Cover the three keys and lamps on top of a sensor glove's control box, so that they can be pressed, seen and wiped with disinfectant.

Datum: the centre of the recess floor in the box's lid, x toward the rear.
- The recess is 44.4 × 31.4 mm with 1.7 mm corners, 0.9 mm deep. Nothing may stand above its rim, so that keys are not pressed by accident.
- Three windows with round ends, 10 mm long in x and 7.4 mm wide, lie at x = -12 and y = -10, 0 and 10.
- Under each, a switch stem of 3.5 mm diameter at x = -13.3 ends 0.4 mm above the floor. It travels 0.25 mm at 3.5 N, and must not be held down at rest.
- A lamp shines up at x = -8.9 in each window.
- No liquid may reach the windows.
- Yearly need: 500.

Separate buttons would leave gaps for liquid, so one unbroken film covers everything and is stuck down all round the keys. It is soft clear PVC, 0.3 mm thick, which bends easily over a travel of 0.25 mm, and is printed white underneath except at the lamps. It is embossed warm over a simple tool and then trimmed.

The film measures 44 × 31 mm, with 0.2 mm of play to the recess on each side. Over each window it rises in a pillow of the window's own size, 0.4 mm high with sides leaning 45° from upright. The pillow's underside then just meets the resting stem without pressing it, and a finger can feel the key. The top lies 0.7 mm above the floor, 0.2 mm under the rim.

A clear dimple of 1.6 mm in each pillow lets the lamp shine through. Between neighbouring pillows, 2.6 mm of flat film remain for the adhesive, with 5 mm in front of them and 1.8 mm beside the outer two.

The sides of pillows and dimples are thinner than the rest, just where the film bends at every press and where a split would let liquid in. Leaning 20° from upright, they would keep only 0.3 mm × sin 20° = 0.1 mm, a third of the film. They therefore lean 45°, which leaves 0.3 mm × sin 45° = 0.2 mm; the dimples narrow to 0.8 mm at the bottom.

The part in build123d (millimetres):

```python
"""Face panel. One film without a hole, stuck down all round its three keys.

The origin lies on the recess floor, 6 mm in front of its centre; x points to the rear, z up.
"""

from build123d import *

FILM_X = 6
FILM_L = 44
FILM_W = 31
FILM_T = 0.3
KEY_X, KEY_PITCH, KEY_L, KEY_W, KEY_RISE, KEY_SLOPE = -6, 10, 10, 7.4, 0.4, 45  # pillows in the unbroken film; they stay 0.2 below the lid's rim, and their sides keep 0.2 of the film
KEY_YS = (-KEY_PITCH, 0, KEY_PITCH)
LAMP_X = 3.1
LAMP_D = 1.6
LOW = (Align.CENTER, Align.CENTER, Align.MIN)


def key_outline(grow):
    with BuildSketch() as outline:
        with Locations(*[(KEY_X, y) for y in KEY_YS]):
            SlotOverall(KEY_L + 2 * grow, KEY_W + 2 * grow)
    return outline.sketch


def film_outline(grow=0.0):
    with BuildSketch() as outline:
        with Locations((FILM_X, 0)):
            RectangleRounded(FILM_L + 2 * grow, FILM_W + 2 * grow, 1.5 + grow)
    return outline.sketch


def key_pillows(z):
    with BuildPart() as pillows:
        extrude(key_outline(0).moved(Pos(0, 0, z)), amount=KEY_RISE, taper=KEY_SLOPE)
        with Locations(*[(KEY_X + LAMP_X, y, z) for y in KEY_YS]):
            Cone(LAMP_D / 2 - KEY_RISE, LAMP_D / 2, KEY_RISE, align=LOW, mode=Mode.SUBTRACT)  # its side leans 45 degrees too
    return pillows.part


with BuildPart() as film:
    extrude(film_outline(), amount=FILM_T)
    add(key_pillows(FILM_T))
    add(key_pillows(0), mode=Mode.SUBTRACT)

result = film.part
```
